- The top plate of a walking robot's pelvis, which ties both hips together. Two a year, indoors.
- Datum: midway between the hips; x forward, y left.
- It lies on two 15 mm rails along y, centred at x = ±72.5, 76 mm above the hips' axes, and 152 mm long.
- Rear rail: M4 clearance holes at y = ±12, ±26, ±54, ±68; 4 mm dowels at ±19, ±61. Front rail: M4 clearance holes at y = 0, ±40.
- The hips, 120 mm apart, twist the frame against each other about y with 17 N m. Keep that twist under 0.3 degrees.
- On each side a bundle of cables comes down between x = −15 and 35, y = 15 and 50.
- On top: two mast feet with M4 screws at (±47, ±67), two small circuit boards, and three 100 W resistors that need cooling.

Two rails alone would let one hip pitch against the other, so the plate closes the frame, and its thickness follows from the twist. Aluminium at 8 mm, with 104 mm of width left beside the cable windows, has a torsion constant of 17 750 mm⁴ there and 27 300 mm⁴ where it is whole. Then 17 000 × (84 / 17 750 + 36 / 27 300) / 26 000 = 0.004 rad, or 0.23 degrees. At 6 mm it would be 0.54.

The plate is 160 × 144 mm, flush with the outer faces of the rails. Each window is 56 × 42 mm with 10 mm corners. The rail bolts' heads bear on this metal, not on plastic.

Everything on top screws into threads cut in the plate, and the resistors lie flat on it so that it takes their heat. It is laser cut, then drilled and tapped in a jig. Tumbling breaks the edges where cables pass, and it is anodised black. The dowel holes are reamed last, to 4.02 mm, because the coat would take up the dowels' play.

The model, in build123d:

```python
"""Pelvis deck. Closes the frame: it carries the pitch torque from hip to hip, bears the rails' bolts, and takes the resistors' heat."""

from build123d import *

ROLL_Y = 60
EASY = 0.02  # a journal, a dowel or a hexagon that is slid in by hand
CLEAR = {2: 2.4, 2.2: 2.6, 2.9: 3.4, 3: 3.4, 4: 4.5, 5: 5.5}
RAIL, RAIL_Z, RAIL_X = 15, 76, (-72.5, 72.5)
RAIL_BOLTS = (-48, -34, -6, 8)
RAIL_DOWEL = (4, 30)
RAIL_DOWELS = (-41, 1)
DECK_BOLT_Y = 40
DECK_Z, DECK_T, DECK_HALF = RAIL_Z + RAIL / 2, 8, 72
UPSTAND = (10, 114)
MAST_LUG_SCREW = 47
IMU_AT = (53, 0)
IMU_PITCH = 20
BRAKE_AT = ((56, -30), (-58, -6))
DUMP_AT = (-58, -36)
READER_AT = (-46, 39)
READER_HOLES = (29, 33)
DECK_WINDOW = (56, 42)
DECK_WINDOW_AT = (11, 32)
CENTRE = ((0, 0),)


def paired(points):
    """The points and their mirror images across x."""
    return [(x, s * y) for x, y in points for s in (1, -1)]


def corners(w, h, centre=(0, 0)):
    return [(centre[0] + i * w / 2, centre[1] + k * h / 2) for i in (-1, 1) for k in (-1, 1)]


def post(d, z0, z1, at=CENTRE, on=Plane.XY, mode=Mode.ADD):
    with Locations(on), Locations(*[(x, y, (z0 + z1) / 2) for x, y in at]):
        Cylinder(d / 2, abs(z1 - z0), mode=mode)


def bore(d, z0, z1, at=CENTRE, on=Plane.XY):
    post(d, z0, z1, at, on, Mode.SUBTRACT)


def slab(sketch, z0, z1, on=Plane.XY, mode=Mode.ADD):
    extrude(on.offset(min(z0, z1)) * sketch, abs(z1 - z0), dir=on.z_dir, mode=mode)


IMU_SCREWS = [(0, s * IMU_PITCH / 2) for s in (1, -1)]
RAIL_HOLES, RAIL_DOWEL_HOLES = ([s * (ROLL_Y + x) for s in (1, -1) for x in places] for places in (RAIL_BOLTS, RAIL_DOWELS))
RAIL_CROSS_HOLES = (-DECK_BOLT_Y, 0, DECK_BOLT_Y)
DECK_TOP = DECK_Z + DECK_T
DECK_REAR_BOLTS, DECK_DOWELS = ([(RAIL_X[0], y) for y in places] for places in (RAIL_HOLES, RAIL_DOWEL_HOLES))
DECK_FRONT_BOLTS = [(RAIL_X[1], y) for y in RAIL_CROSS_HOLES]
MAST_FOOT_SCREWS = corners(2 * MAST_LUG_SCREW, 2 * DECK_HALF - UPSTAND[0])
READER_SCREWS = corners(*READER_HOLES, READER_AT)
DECK_IMU_SCREWS = [(IMU_AT[0], y) for _, y in IMU_SCREWS]
DECK_THREADS = {2: DECK_IMU_SCREWS + READER_SCREWS, 3: [*BRAKE_AT, DUMP_AT], 4: MAST_FOOT_SCREWS}


def deck_outline():
    """The bundles of cables pass through its windows."""
    with BuildSketch() as s:
        RectangleRounded(RAIL_X[1] - RAIL_X[0] + RAIL, 2 * DECK_HALF, 4)
        with Locations(*paired([DECK_WINDOW_AT])):
            RectangleRounded(*DECK_WINDOW, 10, mode=Mode.SUBTRACT)
    return s.sketch


with BuildPart() as p:
    slab(deck_outline(), DECK_Z, DECK_TOP)
    bore(CLEAR[4], DECK_Z, DECK_TOP, DECK_REAR_BOLTS + DECK_FRONT_BOLTS)
    bore(RAIL_DOWEL[0] + EASY, DECK_Z, DECK_TOP, DECK_DOWELS)
    for m, at in DECK_THREADS.items():
        bore(m, DECK_Z, DECK_TOP, at)

result = p.part
```
